We need a mount for a small servo motor that drives a toothed belt, used at two joints of a robot arm: 6,000 a year.

Take the motor's shaft as datum, with x along the belt. The motor has a 40 mm square flange, a 30 mm pilot standing 2.5 mm proud, and two M3 threads on a 46 mm circle at 45° and 225°. It weighs 0.65 kg. The housing offers two M4 threads at y = ±33 mm. One of the two housings has a pocket round them, 48 mm in x and 80 mm in y, with 5.5 mm corners.

The belt pulley's hub starts 3.5 mm in front of the motor's face and must not rub. The belt pulls with up to 40 N on top of its tension. The fitter must be able to move the motor 2 mm either way along x to tension the belt. Indoors, dry.

The mount carries a light motor and lets it slide, so a flat plate does the whole job. Laser-cut S355 needs no tool, and zinc plating keeps it from rusting.

The pulley's hub leaves 3.5 mm, so the plate is 3 mm thick and clears it by 0.5 mm. A 30.5 mm hole takes the motor's pilot, and two 3.4 mm holes take its screws.

Tension is set in two slots at y = ±33 mm, each 8.5 mm long and 4.5 mm wide. An M4 screw can move 4.5 mm in them, so the motor shifts 2.25 mm each way.

The outline is 42 × 78 mm. In x that leaves 3 mm of metal outside the motor's screw holes, and the plate can still slide 3 mm each way in the 48 mm pocket. The 6 mm corners clear the pocket's 5.5 mm ones.

CAD program (FreeCAD, mm):

```python
"""Motor plate."""

import math
import FreeCAD as App
import Part
from FreeCAD import Vector

CLEARANCE = {3: 3.4, 4: 4.5, 5: 5.5, 6: 6.6, 8: 9}


class Motor:
    """AC servo motor with brake and absolute encoder. Its mounting face lies on the plate at z = 3, shaft toward -z, sockets toward +y.
    Pilot, bolt circle and shaft are those of the usual 40, 60 and 80 servo flanges; case and shaft are the short builds ordered for robots."""

    def __init__(self, frame, pilot, circle):
        self.frame = frame
        self.pilot = pilot
        self.circle = circle


MOTOR_100 = Motor(frame=40, pilot=30, circle=46)
MOTOR_PLATE, MOTOR_PLATE_THICK, MOTOR_PLATE_SLOTS = (42, 78), 3, 33


def polar(radius, degrees):
    return radius * math.cos(math.radians(degrees)), radius * math.sin(math.radians(degrees))


def circle_of(diameter, count, start=0.0):
    return [polar(diameter / 2, start + 360 * k / count) for k in range(count)]


def motor_spots(motor):
    return circle_of(motor.circle, 4 if motor.frame > 40 else 2, 45)


def rounded_box(width, depth, height, radius, place=(0, 0)):
    x, y = place
    box = Part.makeBox(width, depth, height, Vector(x - width / 2, y - depth / 2, 0))
    upright = [e for e in box.Edges if e.BoundBox.ZLength > height / 2]
    return box.makeFillet(radius, upright)


PLATE_SLOTS = [(0, MOTOR_PLATE_SLOTS), (0, -MOTOR_PLATE_SLOTS)]
size = MOTOR_PLATE
corner = 6
thick = MOTOR_PLATE_THICK
holes = [(MOTOR_100.pilot + 0.5, [(0, 0)]), (CLEARANCE[3], motor_spots(MOTOR_100))]
windows = [((8.5, CLEARANCE[4]), 2.2, at) for at in PLATE_SLOTS]

plate = rounded_box(*size, thick, corner)
for diameter, places in holes:
    for x, y in places:
        plate = plate.cut(Part.makeCylinder(diameter / 2, thick, Vector(x, y, 0)))
for window, radius, place in windows:
    plate = plate.cut(rounded_box(*window, thick, radius, place))

result = plate
Part.show(result)
```
